Five leads pass from a motor into the drive box above it. This piece fills the opening round them and keeps brake dust out of the electronics.

- Opening, centred on the datum: 26 x 12, corners R4, in an aluminium wall 5.5 thick near the middle and 7.6 at the +x end.
- Leads along the middle line: three of 2.4 at x = 0 and ±7.62, live at 560 V; two of 1.0 at x = ±3.81.
- The leads already carry plugs wider than the opening's holes could pass.
- Room above the wall: 15 to either side in x, 9 in y, and 3 high, since the leads bend away at once.
- Fitted by hand from above, without screws or glue.
- Close to hot windings.
- 3,000 a year.

Heat, live leads and fitting by hand call for silicone, pressed in a mould.

The piece is a cup that buttons into the wall. A rim 1.5 mm high and 1.5 wide rests on top. The 7 mm neck ends in a bead that overlaps the opening's edge by 0.9 mm and has a sloped lower edge, which folds in on the way down. At the thick end of the wall the bead stays squeezed inside the opening; elsewhere it springs out behind. The cup is hollow below, with 2.3 mm walls, so that it can give. The bead also has to strip out of the mould.

Each lead has a hole of its own diameter through the 3 mm top. A 0.5 mm slit joins the holes and runs out at one end, so leads with plugs are laid in sideways. The neck is 0.6 mm wider than the opening, and pressing it in closes the slit.

The model, in FreeCAD:

```python
"""Lead grommet. A cup that buttons into the housing's top and keeps the brake's dust from the drive. It is slit from one end, so leads with plugs lie in sideways.."""

import math

import FreeCAD as App
import Part
from FreeCAD import Vector

GROMMET_LIP, GROMMET_NECK, GROMMET_WALL, GROMMET_BEAD, GROMMET_GRIP, GROMMET_SLIT = 1.5, 7, 2, 0.9, 0.3, 0.5
PHASE_LEAD = 2.4
SENSOR_LEAD = 1
LEAD_SLOT = (26, 12)
OPENING_R = 4
POWER = dict(pitch=7.62, deep=10, high=8.6, ends=0.4, reach=8)


def room_outline(room, r, more=0.0, z=0.0):
    left, right, front, rear = room
    # the corners keep their centres, whatever is added around
    x0, x1, y0, y1 = left + r, right - r, front + r, rear - r
    r = r + more
    up = Vector(0, 0, 1)
    return Part.Face(Part.Wire([
        Part.makeLine(Vector(x0, y0 - r, z), Vector(x1, y0 - r, z)),
        Part.makeCircle(r, Vector(x1, y0, z), up, 270, 360),
        Part.makeLine(Vector(x1 + r, y0, z), Vector(x1 + r, y1, z)),
        Part.makeCircle(r, Vector(x1, y1, z), up, 0, 90),
        Part.makeLine(Vector(x1, y1 + r, z), Vector(x0, y1 + r, z)),
        Part.makeCircle(r, Vector(x0, y1, z), up, 90, 180),
        Part.makeLine(Vector(x0 - r, y1, z), Vector(x0 - r, y0, z)),
        Part.makeCircle(r, Vector(x0, y0, z), up, 180, 270),
    ]))


def room_round(at, size, more=0.0):
    return at[0] - size[0] / 2 - more, at[0] + size[0] / 2 + more, at[1] - size[1] / 2 - more, at[1] + size[1] / 2 + more


def in_row(ways, pitch):
    return [(k - (ways - 1) / 2) * pitch for k in range(ways)]


GROMMET_HOLES = [*[(x, PHASE_LEAD) for x in in_row(3, POWER["pitch"])], *[(x, SENSOR_LEAD) for x in in_row(2, POWER["pitch"])]]


def outline(more, z=0):
    return room_outline(room_round((0, 0), LEAD_SLOT), OPENING_R, more, z)


lip = outline(GROMMET_LIP).extrude(Vector(0, 0, GROMMET_LIP))
neck = outline(GROMMET_GRIP).extrude(Vector(0, 0, -GROMMET_NECK))
bead_end = GROMMET_BEAD - GROMMET_LIP * math.tan(math.radians(35))
bead = Part.makeLoft([
    outline(GROMMET_BEAD, -GROMMET_NECK).OuterWire,
    outline(bead_end, -GROMMET_NECK - GROMMET_LIP).OuterWire,
], True, True)
cup = lip.multiFuse([neck, bead]).removeSplitter()
cup = cup.cut(outline(-GROMMET_WALL, -GROMMET_LIP).extrude(Vector(0, 0, -GROMMET_NECK)))

reach = GROMMET_NECK + GROMMET_LIP
holes = [Part.makeCylinder(d / 2, 2 * reach, Vector(x, 0, -reach)) for x, d in GROMMET_HOLES]
slit = Part.makeBox(LEAD_SLOT[0], GROMMET_SLIT, 2 * reach, Vector(-POWER["pitch"], -GROMMET_SLIT / 2, -reach))
cup = cup.cut(slit.multiFuse(holes))

result = cup.removeSplitter()
Part.show(result)
```
